This is the floor under the grain in a drone's spreader. Datum: the disc shaft's axis and the floor's underside.
- Grain presses on it with up to 13 kPa, over a circle of 121 mm. It needs at least 38 cm² of opening, which a plate lying on the floor shuts by turning 60 degrees about the shaft.
- It holds the shaft's upper bearing (8 x 16 x 5 mm, lower face at 0.5) and above it a seal, 8 x 16 x 4 mm.
- Two 3 mm dowels at y = ±87 align it with a second bearing in the base below. Screws of 2.9 mm clamp it between base and cover at (±43, ±74), (-86, 0) and (156, ±35).
- The belt motor stands on top at x = 135, with a 22 mm spigot and two M3 screws 34 mm apart. It must slide 5 mm inward and 1.5 outward.
- A servo's plate is carried at height 18.5, screwed at x = 105, y = ±25.
- Wet fertiliser; 3,000 a year.

For a 60 degree turn I repeat the openings every 120 degrees. Three windows of 54 degrees, from 25 to 60.5 mm radius, give 43 cm² and leave the plate 6 degrees of overlap at each edge when shut.

The floor is 3 mm of glass-filled nylon. In the middle a 22 mm boss houses bearing and seal, and its outside is the journal on which the plate turns, so no further bearing is needed. The bearing's seat ends 0.2 mm above the bearing, which leaves the shaft free to settle.

A moulded bore is not true enough for two bearings in separate pieces. The seat is cored small, then reamed in one jig with the dowel holes. Slots let the motor slide to tension the belt, and two posts carry the servo's plate. All of it opens along the shaft, so the mould has two plates and no slides.

The model, in build123d:

```python
"""Gate deck. The floor with the three windows. It covers the belt, and carries the upper bearing, seal, gate and servo; the motor slides in slots to tighten the belt. The floor's underside, the brief's zero height, lies at z = 146 here."""

import math
from build123d import *

DRAFT = 0.6
WALL = 3
DRUM_D = 184
SHROUD_TOP = 146
GATE_DECK_TOP = SHROUD_TOP + WALL
WINDOW_RADII = (25, 60.5)
WINDOW_ARC = 54
SERVO_PLATE_Z = 164.5
SERVO_POSTS = [(105, -25), (105, 25)]
MOTOR_X = 135
MOTOR_SCREWS = [(MOTOR_X, -17), (MOTOR_X, 17)]
BELT_TAKE_UP = (-5, 1.5)
BEARING_Z = (124.5, 146.5)
BEARING_SEAT, BEARING_FLOAT, CORED_SEAT, SEAL_SEAT = 16, 0.2, 13.5, 15.7  # reamed H7: the outer ring of a 688 bearing slides in
DOWELS = [(0, -87), (0, 87)]
DOWEL_D = 3
MOTOR_BOX = [(20, -51), (172, -51), (172, 51), (20, 51)]
HEAD_SCREWS = [(43, 74), (-43, 74), (-86, 0), (-43, -74), (43, -74), (156, -35), (156, 35)]
ADD = Mode.ADD
CUT = Mode.SUBTRACT
ASIDE = Mode.PRIVATE
XY = Plane.XY


def tan(angle):
    return math.tan(math.radians(angle))


def rect(x0, x1, y0, y1):
    return [(x0, y0), (x1, y0), (x1, y1), (x0, y1)]


def anticlockwise(points):
    area = sum(a[0] * b[1] - a[1] * b[0] for a, b in zip(points, points[1:] + points[:1]))
    return points if area > 0 else points[::-1]


def sketch(plane, points, radius=0):
    with BuildSketch(plane) as outline:
        Polygon(*anticlockwise(points), align=None)
        if radius:
            fillet(outline.vertices(), radius)
    return outline.sketch


def pad(plane, points, start, end, draft=DRAFT, radius=0, mode=ADD):
    """An outline extruded from start to end above the plane, narrowing by the draft."""
    base = Plane(plane.offset(start).origin, z_dir=plane.z_dir * (end - start))
    block = extrude(sketch(plane.offset(start), points, radius), abs(end - start), dir=base.z_dir, mode=ASIDE).solid()
    if draft:
        block = block.draft([face for face in block.faces() if abs(face.normal_at().dot(base.z_dir)) < 0.5], base, draft)
    return block if mode == ASIDE else add(block, mode=mode)


def turned(plane, profile, at=(0, 0), mode=ADD, start=0, arc=360):
    """A (radius, height) profile revolved about the plane's normal."""
    centre = plane.from_local_coords((*at, 0))
    spoke = plane.x_dir.rotate(Axis((0, 0, 0), plane.z_dir), start)
    section = sketch(Plane(centre, spoke, spoke.cross(plane.z_dir)), profile)
    return revolve(section, Axis(centre, plane.z_dir), arc, mode=mode)


def post(plane, spots, diameter, start, end, draft=DRAFT, mode=ADD):
    """Round bosses, narrowing from start to end by the draft."""
    profile = [(0, start), (diameter / 2, start), (diameter / 2 - abs(end - start) * tan(draft), end), (0, end)]
    bosses = [turned(plane, profile, spot, ASIDE) for spot in spots]
    return bosses if mode == ASIDE else add(bosses, mode=mode)


def hole(plane, spots, diameter, mouth, floor, draft=0):
    return post(plane, spots, diameter, mouth, floor, draft, CUT)


def head_plate(start, end):
    """The outline that shroud, gate deck and housing share: a drum, and the motor box beside it."""
    post(XY, [(0, 0)], DRUM_D, start, end, 1)
    pad(XY, MOTOR_BOX, start, end, 1, 42)


def windows(first, start, end):
    inner, outer = WINDOW_RADII
    for k in range(3):
        turned(XY, rect(inner, outer, start, end), mode=CUT, start=first + 120 * k - WINDOW_ARC / 2, arc=WINDOW_ARC)


def reamed_seat(diameter, mouth, floor, at=(0, 0)):
    """Drilled and reamed from the cored hole; the drill's point leaves the shoulder."""
    r = diameter / 2
    turned(XY, [(0, mouth), (r, mouth), (r, floor), (0, floor + math.copysign(r * tan(31), floor - mouth))], at, CUT)


reamed = True

seat, cored, seal = BEARING_Z[1] + 5, CORED_SEAT / 2, SEAL_SEAT / 2
with BuildPart() as deck:
    head_plate(SHROUD_TOP, GATE_DECK_TOP)
    post(XY, [(0, 0)], 22, GATE_DECK_TOP, seat + 6)
    post(XY, SERVO_POSTS, 7.4, GATE_DECK_TOP, SERVO_PLATE_Z, 1)
    hole(XY, SERVO_POSTS, 2.4, SERVO_PLATE_Z, GATE_DECK_TOP + 3, DRAFT)
    windows(60, SHROUD_TOP, GATE_DECK_TOP)
    turned(XY, [(0, SHROUD_TOP), (8.4, SHROUD_TOP), (cored + 0.3, SHROUD_TOP + 1.5), (cored, seat + 1.5), (seal, seat + 1.5),
                (seal, seat + 5.5), (8.5, seat + 6), (0, seat + 6)], mode=CUT)
    hole(XY, HEAD_SCREWS, 3.3, SHROUD_TOP, GATE_DECK_TOP)
    with BuildSketch(XY.offset(SHROUD_TOP)):
        slack, tight = BELT_TAKE_UP
        for y, width in [(0, 22.2), *((y, 3.3) for _, y in MOTOR_SCREWS)]:
            with Locations((MOTOR_X + (slack + tight) / 2, y)):
                SlotCenterToCenter(tight - slack, width)
    extrude(amount=WALL, mode=CUT)
    if reamed:
        reamed_seat(BEARING_SEAT, SHROUD_TOP, seat + BEARING_FLOAT)
        hole(XY, DOWELS, DOWEL_D + 0.02, SHROUD_TOP, GATE_DECK_TOP)

result = deck.part
```
